- Trailing arm that carries one driven wheel of a floor robot that weighs 58 kg with its water.
- Datum: pivot axis, 38 mm above the floor; y rearward, z up.
- Pivot: two flanged bushes, 12 mm bore, 14 mm outside, 6 mm long in the arm, rated 80 MPa.
- Axle at y 68, z 44.5: 14 mm shank with flats 12 mm apart at top and bottom, clamped by a nut.
- Coil spring standing at y 68, z 68: 26 mm outside, 20.4 mm bore, 110 N.
- Rubber buffer above y 108, its lower face at z 46, touched at ride height.
- Droop pad, 10 mm diameter, at y 0, z 28; it must stop the arm 10 degrees down.
- Wheel load 250 N, knocks of 750 N, 47 mm outboard of the arm's middle; motor torque 12 N m.
- Splashed with detergent; 2,000 a year.

Every contact lies in one plane, so a single flat profile can do all the jobs. I laser-cut it from S355 plate and zinc plate it. The 14 mm bush seat is reamed before plating, with an allowance for the zinc. The axle's hole has only 0.1 mm of play on each side, and a laser can stray by more than that in 15 mm plate, so it is cut 0.5 mm small and broached to size, also before plating: steel bared afterwards would rust in the detergent.

The thickness comes from the pivot. The wheel stands 47 mm to one side, and the two bushes must resist that tilt. In 15 mm plate their middles are 9 mm apart, so a 750 N knock loads each with 750 x 47 / 9 = 3.9 kN, or 55 MPa on 12 x 6 mm. Thinner plate would bring them closer and raise that.

The axle's hole has two flats, 12.2 mm apart, which take the motor's torque. A tab 12 mm wide and 10 mm high stands inside the spring; across its corners it measures 19.2 mm in the 20.4 mm bore. The tail's flat top meets the buffer. A horn ahead of the pivot meets the droop pad at 10 degrees. A 15 mm radius on the lowest corner keeps it 22 mm off the floor.

The model, in CadQuery:

```python
"""Suspension arm, drawn flat: the origin lies on the pivot's axis, x points rearward, y up and z through the plate.

The variables y and z are the brief's, and are drawn along x and y. BASE_Z, WHEEL_Z, PIVOT_Z and SPRING_SEAT are heights above the floor;
WHEEL_Y, PIVOT_Y and BUFFER_Y are measured rearward from the robot's middle.
"""

import math
import cadquery as cq

BASE_Z = 99
WHEEL_D = 165
WHEEL_Y = 42
WHEEL_Z = WHEEL_D / 2
AXLE_FLATS = 12
AXLE_SHANK = 14
ARM_T = 15
PIVOT_Y = -26
PIVOT_Z = 38
SPRING_SEAT = 106
ARM_DROOP = 10
BUSH_D = 14
TAB, DROOP_R, DROOP_D, BUFFER_Y, BUFFER_L = 10, 28, 10, 82, 15  # the arm's tail lies on its buffer at ride height, which keeps the body upright
AXLE_AT = (WHEEL_Y - PIVOT_Y, WHEEL_Z - PIVOT_Z)  # on the arm, from its pivot

y, z = AXLE_AT
seat, tail, tail_top = SPRING_SEAT - PIVOT_Z, BUFFER_Y + 10 - PIVOT_Y, BASE_Z - BUFFER_L - PIVOT_Z
horn = -DROOP_R * math.sin(math.radians(ARM_DROOP)) - DROOP_D / 2  # this face meets the droop pad
outline = [(-17, -27), (y + 10, z - 17), (tail, tail_top - 10), (tail, tail_top), (y + 24, tail_top), (y + 15, z + 11), (y + 15, seat), (y + 6, seat), (y + 6, seat + TAB),
           (y - 6, seat + TAB), (y - 6, seat), (y - 15, seat), (y - 15, z + 11), (horn, 12), (horn, DROOP_R + 5), (-17, DROOP_R + 5)]
arm = (
    cq.Workplane("XY")
    .polyline(outline).close()
    .extrude(ARM_T)
    .edges("|Z").edges("<Y").fillet(15)
    .faces(">Z").workplane(origin=(0, 0, 0))
    .hole(BUSH_D)  # seat of two flanged bushes 12 x 14
)

# the axle's two flats take the motor's torque
flats = cq.Workplane("XY").center(*AXLE_AT).rect(20, AXLE_FLATS + 0.2).extrude(ARM_T)
axle = cq.Workplane("XY").center(*AXLE_AT).circle(AXLE_SHANK / 2 + 0.1).extrude(ARM_T).intersect(flats)

result = arm.cut(axle)
```
